This piece stops a robot's turret if it overruns its base travel at working speed. Expect 20 kN, sideways, from either direction.

Datum: the deck's top face, on the turning axis; the stop stands on +x. The deck has M8 threads at (86.5, ±19) and a hole for a 10 mm dowel at (87, 0).

A rib 9 mm thick turns with the turret. It points to -x at mid travel, and its lower edge passes 17 mm above the deck. It must touch a rubber pad, 14 x 16 x 4 mm, bonded to your part, after 171° each way, and lie flat on it.

Room: the drive's flange ends at radius 76. The turret's boss reaches radius 80, 19 mm above the deck. The skirt's inside is at radius 103 and its roof at 41 mm. One per robot, 400 a year.

The blow lands about 24 mm above the deck, so the part is a low foot with a tooth on it. I mill both from 19.05 x 31.75 mm flat bar, 56 long.

The foot is 15 mm high and passes under rib and boss. The tooth starts at x = 82.5, clear of the boss, and its flanks lean 9° each way, so that the rib meets each pad flat. That makes it 8.9 mm wide inside and 13.5 outside. At its root, 20 kN x 9 mm over a section modulus of 264 mm³ gives about 680 MPa. Mild steel would bend; quenched and tempered 42CrMo4 yields near 750, a thin margin.

The dowel takes the side force at 20 kN / 78.5 mm² = 255 MPa. The ISO 2338 pin that the program names is unhardened and can yield at that, so a hardened dowel pin of the same size, 10 x 20 mm, must go in instead. The block's length keeps the far screw's pull to 20 x 24 / 47 = 10 kN. Both M8 heads are sunk below the foot's top.

The model, in CadQuery:

```python
"""S stop block."""

from math import cos, radians, tan
import cadquery as cq

RANGE = {"S": (-170, 170), "L": (-80, 120), "U": (-70, 90), "R": (-190, 190), "B": (-135, 135), "T": (-360, 360)}
POINT = tan(radians(20))  # a 140 degree drill's cone
CLEAR = {3: 3.4, 4: 4.5, 5: 5.5, 6: 6.6, 8: 9}
DOWELS = {3: 8, 4: 10, 5: 16, 6: 16, 10: 20}  # ISO 2338: diameter and length; half of each is pressed in
S_STOP_AT, S_STOP_BAR, S_STOP_LONG, S_STOP_FOOT, S_TOOTH_AT = 78, (19.05, 31.75), 56, 15, 82.5
S_STOP_DOWEL, S_STOP_SCREWS, S_STOP_SEAT = (87, 0), [(86.5, -19), (86.5, 19)], 6.5
S_RIB, S_PAD, S_OVERRUN = 9, (14, 16, 4), 1

S_CONTACT, S_FLANK = 180 - RANGE["S"][1] - S_OVERRUN, S_RIB / 2 + S_PAD[2]
S_STOP_END = S_STOP_AT + S_STOP_BAR[0]


def flank(x):
    """Half the tooth's width at x."""
    return x * tan(radians(S_CONTACT)) - S_FLANK / cos(radians(S_CONTACT))


def dowel_hole(point, d, depth):
    """A reamed hole up from z = 0, with its drilled core."""
    r, core, drilled = d / 2, (d - 0.2) / 2, depth + 1
    return (
        cq.Workplane("XZ", origin=(*point, 0))
        .polyline([(0, 0), (r, 0), (r, depth), (core, depth), (core, drilled), (0, drilled + core * POINT)])
        .close()
        .revolve(360, (0, 0), (0, 1))
    )


foot = cq.Workplane("XY", origin=(S_STOP_AT, 0, 0)).box(
    S_STOP_BAR[0], S_STOP_LONG, S_STOP_FOOT, centered=(False, True, False)
)

tooth = (
    cq.Workplane("XY", origin=(0, 0, S_STOP_FOOT))
    .polyline([
        (S_TOOTH_AT, -flank(S_TOOTH_AT)),
        (S_STOP_END, -flank(S_STOP_END)),
        (S_STOP_END, flank(S_STOP_END)),
        (S_TOOTH_AT, flank(S_TOOTH_AT)),
    ])
    .close()
    .extrude(S_STOP_BAR[1] - S_STOP_FOOT)
)

result = (
    foot.union(tooth)
    # screws and their heads
    .copyWorkplane(cq.Workplane("XY", origin=(0, 0, S_STOP_FOOT)))
    .pushPoints(S_STOP_SCREWS)
    .cboreHole(CLEAR[8], 14.287, S_STOP_FOOT - S_STOP_SEAT)
    .cut(dowel_hole(S_STOP_DOWEL, 10, DOWELS[10] / 2 + 0.5))
)
```
